Each of a relay's four poles has a springy arm that carries its moving contact and its current of 5 A. We need 400,000 a year.

Measure from the pivot of the rocking armature. An insulating carrier, moulded round the arms, grips them from 3 to 9 mm. The contact sits at 21 on a 1.2 shank and is 2.4 across. A flexible lead of 0.33 mm² is soldered on at 1.2. The arms lie side by side at 4.4 pitch, and the inner contacts move between barriers 3.6 apart. The base's floor is 24.4 from the pivot.

At rest the contact presses on its upper stop; its centre then sits 0.2 above the carrier's mid-plane, and the arm has yielded 0.16. When the armature closes, the contact meets the lower one and the arm yields 0.19 the other way. Each position needs 0.1 to 0.2 N.

The arm must be spring and conductor at once, so it is stamped from mill-hardened beryllium copper strip, 2.4 x 0.25.

Between carrier and contact 12 mm are free. The stiffness is 3 x 125,000 x 0.003125 / 12³ = 0.68 N/mm, so 0.19 of travel gives 0.13 N and 0.16 gives 0.11 N. The stress at the root is 0.13 x 12 / 0.025 = 62 MPa, which is low for this strip.

A bend 0.5 outside the carrier lifts the contact by 0.2. It is shown at 1°, as the leaf sits at rest. The strip is bent 0.8° further, and the closed contact presses that out: 11.5 x sin 0.8° = 0.16.

A 1.0 hole at 6 lets the carrier's plastic through as an anchor. Beside it remain 0.35 mm², or 14 A/mm², so heating must be tested. The lead's hole is 0.2 off centre, so that the leaf fits the carrier's mould one way up only.

CAD program (build123d, mm):

```python
"""Leaf."""

from math import radians, sin
from build123d import *

RIVET_D = 1.2
WIRE_HOLE = 1
LEAF_T, LEAF_W, TAIL, LEAD_X = 0.25, 2.4, 0.2, -1.2
CARRIER_X = -6
CARRIER_L = 6
LEAF_ROOT = CARRIER_X - CARRIER_L / 2
ARM = 21  # pivot to contacts, which travel 0.16 of relief, the gap and 0.19 of overtravel
KINK_X = LEAF_ROOT - 0.5
KINK = 1
KINK_R = 2
TIP_RISE = (ARM + KINK_X) * sin(radians(KINK))
LEAF = [(-ARM - 1.3, LEAF_W / 2, 1), (TAIL, LEAF_W / 2, 0.8)]
LEAF_HOLES = [(-ARM, 0, RIVET_D), (CARRIER_X, 0, WIRE_HOLE), (LEAD_X, 0.2, WIRE_HOLE)]


def mirrored(half):
    return [(x, -y, r) for x, y, r in half] + half[::-1]


def outline(half):
    """A stamping's symmetric face."""
    with BuildSketch(mode=Mode.PRIVATE) as face:
        Polygon(*[(x, y) for x, y, _ in mirrored(half)], align=None)
        for x, y, r in mirrored(half):
            if r:
                fillet(face.vertices().sort_by_distance((x, y, 0))[0], r)
    return face.sketch


with BuildPart() as leaf:
    with BuildSketch():
        add(outline(LEAF))
        for x, y, d in LEAF_HOLES:
            with Locations((x, y)):
                Circle(d / 2, mode=Mode.SUBTRACT)
    extrude(amount=1, both=True)
    with BuildSketch(Plane.XZ):
        with BuildLine():
            FilletPolyline((2 * TAIL, 0), (KINK_X, 0), (-2 * ARM - KINK_X, 2 * TIP_RISE), radius=KINK_R)
            offset(amount=LEAF_T / 2)
        make_face()
    extrude(amount=LEAF_W, both=True, mode=Mode.INTERSECT)

result = leaf.part
```
